Under a spraying drone hangs a rod with a spray head at its foot. When the head strikes the crop, the rod must swing aside and return by itself. This part is the joint at the rod's top.

Datum: midway between the two ends that it joins, on their common axis.

- Above: a fixed hollow spigot, 26 mm across, ending at +3 mm, with a cross hole for an M4 bolt at +15. Ribs stand out from it from +21 upward.
- Below: the rod, a 26 mm tube starting at -3 mm, with a parallel M4 cross hole at -15.
- An 8 mm hose and two leads, 4 and 3 mm thick, run through the middle and must not be pinched. The spigot's bore is 21 mm, the rod's 23 mm.
- Rod and head weigh about 0.5 kg; the head sits some 230 mm down.
- Sun, rain and crop chemicals.

Two per craft make 2,000 a year.

A rubber sleeve over both ends does the job of a pivot and a spring in one piece, and leaves room in the middle for hose and leads. EPDM stands sun and water well, but oils and the solvents in some crop chemicals swell it. Rinse the sleeve after spraying those, and change it once it has swollen or gone soft. It is pressed on a mandrel that forms the bore.

The 6 mm gap between spigot and rod is where it bends. The sleeve is 42 mm long, so 18 mm of it grips each end. Its bore is 25.2 mm for 26 mm parts, and that stretch takes up play. Friction alone wouldn't hold in a hard knock, so an M4 bolt passes through sleeve and tube on each side, in 4.5 mm holes. Both bolts cross the bore. In the spigot that leaves 21 / 2 - 2 = 8.5 mm beside them, so the 8 mm hose just passes on one side, and the leads take the room that is left. Fit the bolts first and draw hose and leads past them, or a bolt may pierce them.

The ends are 35 mm across, about 5 mm of wall, straight where bolt head and nut sit. In the middle the sleeve swells to about 43 mm, nearly 9 mm of wall, because only rubber carries the rod there. How far it swings and how quickly it settles has to be tried on a rod with its head running. Try it with the leads in and the hose full: the hose has 8.5 - 8 = 0.5 mm to spare while the rod hangs straight, but a swing bends it between the bolt and the spigot's rim and may pinch it there.

The model, in build123d:

```python
"""Rod collar. Lets the rod swing aside when the head strikes the crop.

Z points up, and the brief's datum lies at Z = -93."""

import math
from collections import namedtuple
from build123d import *

ADD = Mode.ADD
CUT = Mode.SUBTRACT
RIGHT = (0, -1, 0)
CLEAR = {3: 3.4, 4: 4.5, 5: 5.5, 6: 6.6, 12: 12.5}  # clearance holes by thread
Bore = namedtuple("Bore", "at along d depth kind", defaults=["drill"])  # kind: drill, tap or ream


def rounded_path(points, radii, closed=False):
    """Straights through the points, with a tangent arc at each corner that has a radius."""
    points, stops = [Vector(*p) for p in points], []
    for k, (p, r) in enumerate(zip(points, radii)):
        if not r or not closed and k in (0, len(points) - 1):
            stops.append([p])
            continue
        a, b = (points[k - 1] - p).normalized(), (points[(k + 1) % len(points)] - p).normalized()
        half = math.radians(a.get_angle(b)) / 2
        stops.append([p + a * (r / math.tan(half)), p + (a + b).normalized() * (r / math.sin(half) - r), p + b * (r / math.tan(half))])
    edges = []
    for here, there in zip(stops, stops[1:] + stops[:closed]):
        if len(here) == 3:
            edges.append(Edge.make_three_point_arc(*here))
        if (there[0] - here[-1]).length > 1e-6:
            edges.append(Edge.make_line(here[-1], there[0]))
    return Wire(edges)


def outline(corners, radius=0, on=Plane.XY):
    """A face from corners (x, y) or (x, y, radius of its own)."""
    if sum(p[0] * q[1] - q[0] * p[1] for p, q in zip(corners, [*corners[1:], corners[0]])) < 0:
        corners = corners[::-1]
    return on * Face(rounded_path([c[:2] for c in corners], [c[2] if len(c) > 2 else radius for c in corners], closed=True))


def spun(profile, mode=ADD, at=Location()):
    """Revolves corners (radius, z) about the Z axis of a place."""
    return add(at * Solid.revolve(outline(profile, on=Plane.XZ), 360, Axis.Z), mode=mode)


def drilled(bores):
    for bore in bores:
        add(Solid.make_cylinder(bore.d / 2, bore.depth, Plane(bore.at, z_dir=bore.along)), mode=CUT)


COLLAR_D, COLLAR_END_D, COLLAR_BORE, COLLAR_Z, COLLAR_BOLTS = 44, 35, 25.2, (-72, -114), (-78, -108)


def cross_bore(z, d, width, way=RIGHT):
    return Bore(Vector(0, 0, z) - Vector(way) * (width / 2), way, d, width)


(top, foot), end = COLLAR_Z, COLLAR_END_D / 2
with BuildPart() as collar:
    spun([(COLLAR_BORE / 2, top), (end, top, 1), (end, top - 11, 2), (COLLAR_D / 2 + 1.5, (top + foot) / 2, 12), (end, foot + 11, 2), (end, foot, 1), (COLLAR_BORE / 2, foot)])
    drilled([cross_bore(z, CLEAR[4], COLLAR_END_D) for z in COLLAR_BOLTS])

result = collar.part
```
